This is the outside half of a walking toy's right leg. Datum: x outward from the robot's middle, y backward, z up from the floor.

- The inner half meets it at x 28, with 2.25 mm holes at y 11.3, z 49 and y -6, z 20.5.
- Three 2.3 x 12 mm self-tapping screws come from the inner side at y 0. At z 88.4 this half seats in a drive bar at x 26.65, at z 77.6 on a trim's tab at x 28.65, at z 33 in the inner half at x 27.3. The sockets in bar and inner half are 4.5 mm across. The tab, 1.3 mm thick and 6 mm high, comes in from the front at the seam.
- A link, 3.6 mm wide, moves at x 28.2 to 30.6: down y 5.4 from the hip, then from z 22 to y 15, z 9.
- A crank screw turns at z 100.4, within 5 mm of the axis and out to x 33.
- The drive bar comes in at the hip through a slot in the inner half, 14 mm wide and open at the top. This half closes the slot above the bar's hub, which ends at z 104.6, and backs the bar's blade, whose outer face is at x 21.6.
- The foot pivots on a 5 mm pin from outside, at y 0, z 13.5.
- A trim fills a front window up to x 39.8, z 23 to 42.6.
- The foot may be pulled with 70 N downward, backward or sideways at z 1.
- 100,000 a year.

A hollow shell suits this leg, because the link and the crank's screw have to move inside it. It is moulded in polypropylene with 1.5 mm walls and its pull along x.

Three bosses end at the three different seats, so each screw clamps what lies in its joint: the drive bar, the bar and the trim's tab, or the inner half alone. Two 2 mm pins locate the seam at the shin.

The hollows of thigh and shin join in front, through the knee cap. Behind it a bulkhead stands under the knee, and a notch lets the link through it. A second notch behind the ankle lets the link out to the foot. The ankle's bore is 5.2 mm, for 0.1 mm of play round the pin.

At the hip a guard rises to z 108.6 and covers the crank from outside. Whether the closed shell takes the 70 N pull at the foot is to be tested.

The part in build123d (millimetres):

```python
"""Right leg outer. Drawn as the left one, with x outward, and mirrored at the end, so the result lies at negative x."""

import functools
import math
from bisect import bisect
from itertools import accumulate
from typing import NamedTuple
from build123d import *

X, Y, Z = Vector(1, 0, 0), Vector(0, 1, 0), Vector(0, 0, 1)
FACE = (X, Z, Y)
FLANK = (Y, Z, X)
LIMB = (Z, Y, X)
FRONT = INNER = LOWER = -1
BACK = OUTER = UPPER = 1


class Form(NamedTuple):
    """A sculpted body. Rows: place along it, from and to across it, from and to along the pull."""
    axes: tuple
    rows: tuple
    full: tuple = (2.5, 2.5)  # of each half's section: 2 is an ellipse, 5 nearly square
    start: tuple = None  # an end's rounding: its length, and how much it takes off the width and off the height
    end: tuple = None
    parting: float = 0
    slant: float = 0  # of the parting, mm a mm


def both_sides(*corners):
    """A symmetric outline from the corners of its +x half."""
    return [*corners, *((-u, *rest) for u, *rest in reversed(corners) if u)]


WALL, DRAFT, RIB_DRAFT, PLAY = 1.5, 1.5, 0.6, 0.1
PILOT_D = 1.8
BOSS_D = 4.4
SPIGOT = 0.7
HIP_Z = 100.4
ANKLE_Z = 13.5
FOOT_PIN_Z = 9
LEG_X, LEG_FACE_X = 28, 17.3
THIGH = Form(LIMB, ((58, -9.5, 9.5, 19.6, 36.4), (70, -11.8, 11.6, 17.4, 38.6), (80, -13, 12, 17.6, 38.4), (90, -12.4, 12, 17.8, 38.2), (99, -9.6, 9.6, 19.6, 36), (105, -5, 5, 22.5, 33)), (2.7, 2.7), parting=LEG_X)
HIP_R, HIP_TOP, GUARD_TOP = 8.6, HIP_Z + 6.2, 108.6
GUARD = Form(LIMB, ((83, -5, 5, 26.2, 40), (92, -9.2, 9.2, 26.2, 38.9), (102, -10.2, 10.2, 26.2, 37.7), (GUARD_TOP, -9.2, 9.2, 26.2, 37)), (3, 5), start=(1, 1, 0.6), end=(3, 3, 1), parting=LEG_X)
KNEE_Z, KNEE_R, KNEE_X = 65.6, 8.2, (13.3, 41.3)
KNEE_CAP = Form(LIMB, ((54.6, -16.8, 2, 16.6, 39.2), (72.6, -17.4, 2, 16.6, 39.2)), (2.2, 2.2), start=(10, 5.5, 9.6), end=(6.4, 3.6, 8), parting=LEG_X)
SHIN = Form(LIMB, ((6, -11, 11, 19, 41), (19.5, -12.4, 12.4, 18.4, 42.6), (27, -13.2, 14, 15.8, 44), (37, -14, 16.5, 13.6, 44.6), (47, -14.2, 17.5, 12.4, 44.4), (54, -13, 15.5, 13.8, 42.4), (59, -10.6, 11, 17.4, 38.6)),
            (3.2, 3.2), start=(1, 1, 1), end=(1, 1.5, 1.5), parting=LEG_X)
KNEE_RIM = both_sides((7.6, 53.2, 9), (12.4, 57.6, 0))  # a terrace on the shin, round the knee cap
KNEE_TAB_T, KNEE_TAB_H = 1.3, 6  # the trim's tab, which a leg screw passes through
SHIN_TRIM = [(18.6, 23.4, 0.8), (LEG_X, 23, 0), (39.8, 23.4, 0.8), (39.8, 42, 2.5), (LEG_X, 42.6, 0), (17.8, 41.6, 2.5)]
SHIN_TRIM_BACK_Y = -7.4
LEG_SCREWS = (HIP_Z - 12, 77.6, 33)  # heights; the upper two hold the leg bar
BAR_X = 17.1
BAR_T = 4.5
HUB_R = 6.8
LINK_X = LEG_X + 0.2
LINK_T = 2.4
LINK_W = 3.6
LINK_Y = 5.4
LINK_BENDS = (HIP_Z - 10, 22)
BAR_SEAT_X = LEG_X - KNEE_TAB_T / 2
ANKLE_PIN_D = 5


def slope(degrees):
    return math.tan(math.radians(degrees))


def spot(axes, a, b, c):
    return axes[0] * a + axes[1] * b + axes[2] * c


def between(rows, t):
    """A row at t, on curves that pass through the given rows and never overshoot them."""
    k = min(max(bisect([r[0] for r in rows], t) - 1, 0), len(rows) - 2)
    rate = lambda j, i: (rows[j + 1][i] - rows[j][i]) / (rows[j + 1][0] - rows[j][0])
    h = rows[k + 1][0] - rows[k][0]
    s, out = (t - rows[k][0]) / h, []
    for i in range(1, 5):
        near = [rate(min(max(j, 0), len(rows) - 2), i) for j in (k - 1, k, k + 1)]
        p, q = (2 * a * b / (a + b) if a * b > 0 else 0 for a, b in zip(near, near[1:]))
        out.append((1 + 2 * s) * (1 - s) ** 2 * rows[k][i] + s * (1 - s) ** 2 * h * p + s * s * (3 - 2 * s) * rows[k + 1][i] + s * s * (s - 1) * h * q)
    return out


def stations(form, side, wall):
    """Evenly spaced sections, a wall further in: place, reach to either side, reach against and along the pull."""
    first, last = form.rows[0][0], form.rows[-1][0]
    spread = lambda a, b: [a + (b - a) * (1 - math.cos(math.pi * k / 240)) / 2 for k in range(241)]
    table = []
    for t in spread(first, last):
        u0, u1, w0, w1 = between(form.rows, t)
        row = [-u0, u1, -w0, w1]
        for rounding, gone in ((form.start, t - first), (form.end, last - t)):
            if rounding and gone < rounding[0]:
                loss = (1 - math.sqrt(1 - (0.97 * (1 - gone / rounding[0])) ** 2)) / 0.757
                row = [v - loss * r for v, r in zip(row, (rounding[1], rounding[1], rounding[2], rounding[2]))]
        table.append((t, *row))
    if wall:  # the path of a ball that rolls along the outline
        ends = wall if wall > 0 else 0.9 * wall
        rolled = lambda t, i: (min if wall > 0 else max)(r[i] - math.copysign(math.sqrt(wall ** 2 - (r[0] - t) ** 2), wall) for r in table if abs(r[0] - t) < abs(wall))
        table = [(t, *(rolled(t, i) for i in (1, 2, 3, 4))) for t in spread(first + ends, last - ends)]
        table = [r for r in table if r[1] + r[2] > 1.5 and r[3 + (side > 0)] - side * (form.parting + form.slant * r[0]) > 0.3]
    run = [0, *accumulate(math.hypot(b[0] - a[0], max(abs(q - p) for p, q in zip(a[1:], b[1:]))) for a, b in zip(table, table[1:]))]
    count, out = min(max(round(run[-1] / 1.5), 12), 36), []
    for k in range(count + 1):
        j = min(bisect(run, run[-1] * k / count), len(run) - 1)
        f = (run[-1] * k / count - run[j - 1]) / (run[j] - run[j - 1])
        out.append([p + f * (q - p) for p, q in zip(table[j - 1], table[j])])
    return out


def past(wall):
    """The room inside a half shell reaches a little past the parting."""
    return 0.5 if wall > 0.5 else 0


@functools.cache
def half(form, side, wall=0.0):
    """The solid half of a form on one side of its parting, with draft; with a wall, what lies so far inside it (outside, if negative)."""
    rows, arches = stations(form, side, wall), []
    handle = (8 * 2 ** (-1 / form.full[side > 0]) - 4) / 3
    for t, left, right, *tops in rows:
        base = form.parting + form.slant * t - side * past(wall)
        high, middle = tops[side > 0] - side * base, (right - left) / 2
        reach, lean = (right + left) / 2, min(slope(DRAFT) * high, (right + left) / 6)
        tilt = slope(DRAFT) * (1 - 2 * (t - rows[0][0]) / (rows[-1][0] - rows[0][0]))
        poles = [(reach, 0), (reach - lean * handle, high * handle), ((reach - lean) * handle, high)]
        poles += [(-u, h) for u, h in reversed(poles)]
        arches.append(Edge.make_bspline([spot(form.axes, t + tilt * h, middle + u, base + side * h) for u, h in poles], [0, 0, 0, 0, 1, 1, 2, 2, 2, 2], 3))
    skin = Shell.make_loft([Wire([arch]) for arch in arches]).face()
    rims = skin.edges().sort_by(lambda e: side * ((e @ 0.5).dot(form.axes[2]) - form.slant * (e @ 0.5).dot(form.axes[0])))
    chords = [Edge.make_line(e @ 0, e @ 1) for e in rims[2:]]
    solid = Solid(Shell([skin, Face(Wire([*rims[:2], *chords])), *(Face(Wire([e, c])) for e, c in zip(rims[2:], chords))]))
    return solid.fix()


def outline(axes, corners, level, inset=0.0):
    """A polygon with rounded corners (u, v, radius), drawn so much further in."""
    points = [Vector(u, v) for u, v, _ in corners]
    turn = math.copysign(1, sum(a.cross(b).Z for a, b in zip(points, points[1:] + points[:1])))
    ways = [((p - points[k - 1]).normalized(), (points[(k + 1) % len(points)] - p).normalized()) for k, p in enumerate(points)]
    points = [p + Z.cross(a + b) * (turn * inset / (1 + a.dot(b))) for p, (a, b) in zip(points, ways)]
    bends = [math.atan2(a.cross(b).Z, a.dot(b)) for a, b in ways]
    legs = [r and max(r - inset * math.copysign(1, bend * turn), 0.2) * math.tan(abs(bend) / 2) for (_, _, r), bend in zip(corners, bends)]
    fits = [min(1, 0.98 * (p - points[k - 1]).length / (legs[k] + legs[k - 1] or 1e-9)) for k, p in enumerate(points)]
    path = []
    for k, (p, (a, b)) in enumerate(zip(points, ways)):
        leg = legs[k] * min(fits[k], fits[(k + 1) % len(points)])
        flat = [p - a * leg, p + (b - a).normalized() * (leg * math.tan(abs(bends[k]) / 4)), p + b * leg] if leg else [p]
        path.append([spot(axes, q.X, q.Y, level) for q in flat])
    edges = []
    for here, then in zip(path, path[1:] + path[:1]):
        edges += [Edge.make_three_point_arc(*here)] if len(here) > 1 else []
        edges.append(Edge.make_line(here[-1], then[0]))
    return Wire(edges)


def prism(axes, corners, start, end, draft=DRAFT, inset=0.0, edge=0.0):
    """An outline drawn out from start to end, narrowing by its draft, with the far edge rounded."""
    solid = Solid.make_loft([outline(axes, corners, start, inset), outline(axes, corners, end, inset + abs(end - start) * slope(draft))], ruled=True)
    if edge > 0:
        solid = solid.fillet(edge, solid.faces().sort_by(lambda f: abs(f.center().dot(axes[2]) - end))[0].edges())
    return solid


def oblong(u0, u1, v0, v1, r=0.0):
    return [(u0, v0, r), (u1, v0, r), (u1, v1, r), (u0, v1, r)]


def block(x0, x1, y0, y1, z0, z1):
    (x0, x1), (y0, y1), (z0, z1) = sorted((x0, x1)), sorted((y0, y1)), sorted((z0, z1))
    return Solid.make_box(x1 - x0, y1 - y0, z1 - z0, Plane(origin=(x0, y0, z0)))


def turned(at, way, *profile):
    """A solid of revolution from its (radius, distance) pairs along the way."""
    at, out = Vector(at), way.cross(Vector(3, 5, 7)).normalized()
    points = [at + out * r + way * s for r, s in ((0, profile[0][1]), *profile, (0, profile[-1][1]))]
    return Solid.revolve(Face(Wire.make_polygon(points)), 360, Axis(at, way))


def peg(at, way, d, start, end, draft=RIB_DRAFT):
    """A round post or hole that is d across at its end and widens toward its start."""
    return turned(at, way, (d / 2 + abs(end - start) * slope(draft), start), (d / 2, end))


def depth_to(shape, at, way):
    """How far the shape's skin lies from a point inside it."""
    return max((p - Vector(at)).dot(way) for p, _ in shape.find_intersection_points(Axis(at, way)))


def boss(at, way, length=30):
    return peg(at, way, BOSS_D, -length, SPIGOT)


def spigot(at, way):
    return turned(at, way, (BOSS_D / 2 - 0.02, -1), (BOSS_D / 2 - 0.02, SPIGOT - 0.25), (BOSS_D / 2 - 0.27, SPIGOT))


def pilot(at, way, depth):
    mouth = PILOT_D / 2 + 0.03
    return turned(at, way, (mouth - depth * slope(RIB_DRAFT), -depth), (mouth, SPIGOT - 0.35), (mouth + 0.4, SPIGOT + 0.1))


def dowel(at, way, d=2, length=3):
    return turned(at, way, (d / 2, -1), (d / 2, length - 0.4), (d / 2 - 0.3, length))


LEG_JOINTS = [(x, 0, z) for x, z in zip((BAR_SEAT_X, BAR_SEAT_X + KNEE_TAB_T + SPIGOT, LEG_X), LEG_SCREWS)]
LEG_PINS = [(LEG_X, 11.3, 49), (LEG_X, -6, 20.5)]
ANKLE = (0, 0, ANKLE_Z)


@functools.cache
def leg_form(side, wall=0.0):
    base = LEG_X - side * past(wall)
    with BuildPart() as form:
        add(half(THIGH, side, wall))
        add(half(SHIN, side, wall))
        if not wall:
            add(half(SHIN, side, -0.45) & prism(FACE, [(LEG_X + u, v, r) for u, v, r in KNEE_RIM], -3, -20, 1))
        add(half(KNEE_CAP, side, wall))
        r, x = KNEE_R - wall, abs(KNEE_X[side > 0] - LEG_X) - wall
        face = [(r - 0.9, x), (r - 2.6, x), (r - 3, x - 0.4), (2.6, x - 0.4), (2.2, x)] if not wall else [(r - 0.6, x - 0.3)]
        add(turned((LEG_X, 0, KNEE_Z), X * side, (r + 0.5, -past(wall)), (r, x - 0.9), *face))
        if side == INNER:
            hip = both_sides((HIP_R + 0.4, HIP_Z - 10.4, 2), (HIP_R, HIP_TOP, 2.2))
            add(prism(FLANK, hip, base, LEG_FACE_X + wall, 1, wall, edge=0.8 - wall))
        if side == OUTER or not wall:
            add(half(GUARD, side, wall))
    return form.part


def shin_window():
    return prism(FACE, SHIN_TRIM, SHIN_TRIM_BACK_Y + PLAY, -20, 0)


def knee_slot():
    wide, high = KNEE_TAB_T / 2 + 0.25, KNEE_TAB_H / 2 + 0.3
    return block(LEG_X - wide, LEG_X + wide, -16, -8, LEG_SCREWS[1] - high, LEG_SCREWS[1] + high)


def link_ways():
    """The ankle link passes the bulkhead under the knee, and leaves the shin inside the foot."""
    ways = (oblong(LINK_Y - LINK_W / 2 - 1.1, LINK_Y + LINK_W / 2 + 1, 56, 61), oblong(7, 16, FOOT_PIN_Z - 1, LINK_BENDS[1] - 2))
    return [prism(FLANK, way, LEG_X - 1, LINK_X + LINK_T + 0.3, 1) for way in ways]


@functools.cache
def make_left_leg_outer():
    roof = prism(FLANK, oblong(-12, 12, HIP_TOP - 1, GUARD_TOP), 38, LEG_X - 1, RIB_DRAFT)
    with BuildPart() as leg:
        add(leg_form(OUTER))
        add(leg_form(OUTER, WALL).cut(roof, *(boss(at, -X) for at in LEG_JOINTS), *(peg(at, X, 2.8, 20, 0) for at in LEG_PINS)), mode=Mode.SUBTRACT)
        add([spigot(at, -X) for at in LEG_JOINTS[::2]] + [dowel(at, -X) for at in LEG_PINS])
        for top, end in ((HIP_TOP + 0.3, BAR_X + BAR_T + PLAY), (GUARD_TOP - 0.2, LEG_X - WALL)):  # closes the slot and backs the bar
            add(prism(FLANK, oblong(-HUB_R, HUB_R, HIP_TOP - 0.9, top, 0.3), LEG_X + 0.8, end, RIB_DRAFT))
        add([shin_window(), knee_slot(), *link_ways()], mode=Mode.SUBTRACT)
        add([pilot(at, -X, depth_to(half(SHIN if at[2] < KNEE_Z else THIGH, OUTER), at, X) - 2) for at in LEG_JOINTS], mode=Mode.SUBTRACT)
        add(peg(ANKLE, X, ANKLE_PIN_D + 2 * PLAY, 36, 46, 0), mode=Mode.SUBTRACT)
    return leg.part


piece = make_left_leg_outer()

with BuildPart() as other:
    add(piece)
    mirror(about=Plane.YZ, mode=Mode.REPLACE)

result = other.part
```
